- Keeps spilled medium from running through the floor of a shaker's chamber where a table post passes.
- Datum: the raised seat in the stainless spill tray on which it stands. The seat is a flat ring, 44 mm inside and 50 mm outside, in 1 mm sheet.
- The joint must be watertight all round.
- The post is 16 mm in diameter and moves round a circle of 10 mm radius about the seat's centre. It must never touch.
- The tray's rim is 6 mm above the seat. A full tray has to overflow there, well before liquid gets over this part.
- The table's flat underside passes 27 mm above the seat.
- Warm to 80 °C; culture media, detergent and 70% ethanol.
- Four posts per shaker: 6,000 a year.

A plain tube is enough: it only has to stand higher than the liquid and clear the post. The post's outside sweeps 10 + 8 = 18 mm from the centre. A 44 mm bore leaves 4 mm and lines up with the opening in the seat.

The height is 24 mm. That puts the top 18 mm above the tray's rim, so the tray overflows long before the collar does. It also leaves 3 mm under the moving table, a narrow gap for splashes.

The wall is 2 mm, so the outside is 48 mm and 1 mm of the flat seat remains all round for the weld. The tube is the same stainless steel as the tray, which makes a sound TIG seam and withstands the media and ethanol.

Each piece is sawn square from tube and deburred. It has no holes or steps, so either end can go down.

The model, in build123d:

```python
"""Tray collar."""

from build123d import *

CUT = Mode.SUBTRACT
TRAY_OPENING = 44
COLLAR_T = 2
COLLAR_H = 24


def rod(d, z0, z1, mode=Mode.ADD):
    with Locations((0, 0, (z0 + z1) / 2)):
        Cylinder(d / 2, abs(z1 - z0), mode=mode)


d = TRAY_OPENING + 2 * COLLAR_T
bore = TRAY_OPENING
length = COLLAR_H

with BuildPart() as sleeve:
    rod(d, 0, length)
    rod(bore, 0, length, CUT)

result = sleeve.part
```
